- Innermost section of a small crane's telescopic boom. It is drawn out by hand for 800 mm in two steps and pinned.
- It slides in a tube with a clear bore of 110 × 70 mm, 1,207 mm long, on nylon pads and shims, together about 4.5 mm thick, on every side.
- Datum: the outer tube's mouth. A 16 mm pin crosses there, 26 mm inside and 22 mm below the axis. The bottom pad is centred 25 mm inside and is 40 mm long.
- At the heel, nylon buttons 36 mm across and a top pad travel with this section. They sit on 20 mm pegs, the pad's two 50 mm apart.
- A 60 mm thick head block is welded to its front.
- Bending at the mouth: 4.2 kN m. Pull on the pin: 5 kN.
- It must never slide right out.
- 150 a year, outdoors.

The bore less 4.5 mm of pad and shim all round leaves 101 × 61 mm, and a standard 100 × 60 hollow section fits that. With 5 mm walls in S355 it sees about 120 MPa at the mouth, even through the pin's holes. I saw it to 1,207 mm, so that closed it fills the outer tube, and drill it in a jig.

Three cross holes of 16.5 mm stand 400 mm apart, the first 26 mm from the front end, 22 mm below the axis. They give closed, half out and fully out. The pin's 5 kN on two 5 mm walls is about 31 MPa.

At the heel, 20 mm holes take the pegs of three buttons, on both flanks and below, and of the top pad. A fourth button hole lies underneath, 344 mm from the heel. After 800 mm its button meets the bottom pad, so the tube stops with 407 mm still inside.

The model, in build123d:

```python
"""Extension tube, drawn closed. x runs to the rear from the boom's pivot, z up: the outer tube's mouth lies at x = -1075, the tube's axis at z = -92."""

from build123d import *

SIDES = (-1, 1)
UP = (0, 0, 1)
STROKE = 800  # out of the outer tube
LOCK_PIN = 16
BOOM_V, TUBE_WALL, TUBE_R = -92, 5, 8
EXTENSION = (60, 100)
SLIDER_HEEL = 132
SLIDER_MOUTH = -1075
PAD_W = 40
BUTTON_D = 36
BUTTON_AT = 105
HEEL_PAD = (50, 82)
PEG_D = 20
HEEL_PAD_U = 88
SLIDER_PADS = (-1025, -1050)
EXTENSION_LOCK = (-1049, -114)


def drilled(d, depth, *places):
    with Locations(*places):
        Cylinder(d / 2, depth, align=HANGING, mode=Mode.SUBTRACT)


HANGING = (Align.CENTER, Align.CENTER, Align.MAX)


def at(x, y, z, way=UP):
    """A place whose z axis points the given way."""
    return Location(Plane((x, y, z), x_dir=(0, 1, 0) if abs(way[0]) > 0.99 else Vector(1, 0, 0) - Vector(way).normalized() * Vector(way).normalized().X, z_dir=way))


def hollow(w, h, wall, r):
    """Adds the section of a cold-formed rectangular tube."""
    RectangleRounded(w, h, r)
    RectangleRounded(w - 2 * wall, h - 2 * wall, r - wall, mode=Mode.SUBTRACT)


def on_flank(point, tube, s):
    return at(point[0], s * tube[0] / 2, point[1], (0, s, 0))


def on_face(u, y, tube, s):
    return at(u, y, BOOM_V + s * tube[1] / 2, (0, 0, s))


def heel_pegs(tube):
    return [on_face(HEEL_PAD_U + k * HEEL_PAD[0] / 2, 0, tube, 1) for k in SIDES]


def buttons(tube, front_pads, spare=0.1):
    """Three at the heel; a fourth lies so far short of the bottom pad at the end of the stroke. The next tube shuts them in."""
    return [*(on_flank((BUTTON_AT, BOOM_V), tube, s) for s in SIDES), on_face(BUTTON_AT, 0, tube, -1), on_face(front_pads[1] + (PAD_W + BUTTON_D) / 2 + STROKE + spare, 0, tube, -1)]


EXTENSION_BUTTONS = buttons(EXTENSION, SLIDER_PADS)

with BuildPart() as tube:
    with BuildSketch(Plane.YZ.offset(SLIDER_HEEL)):
        with Locations((0, BOOM_V)):
            hollow(*EXTENSION, TUBE_WALL, TUBE_R)
    extrude(amount=SLIDER_MOUTH - 0.1 - SLIDER_HEEL)
    drilled(PEG_D, TUBE_WALL, *EXTENSION_BUTTONS, *heel_pegs(EXTENSION))
    drilled(LOCK_PIN + 0.5, EXTENSION[0], *(on_flank((EXTENSION_LOCK[0] + k * STROKE / 2, EXTENSION_LOCK[1]), EXTENSION, 1) for k in range(3)))

result = tube.part
```
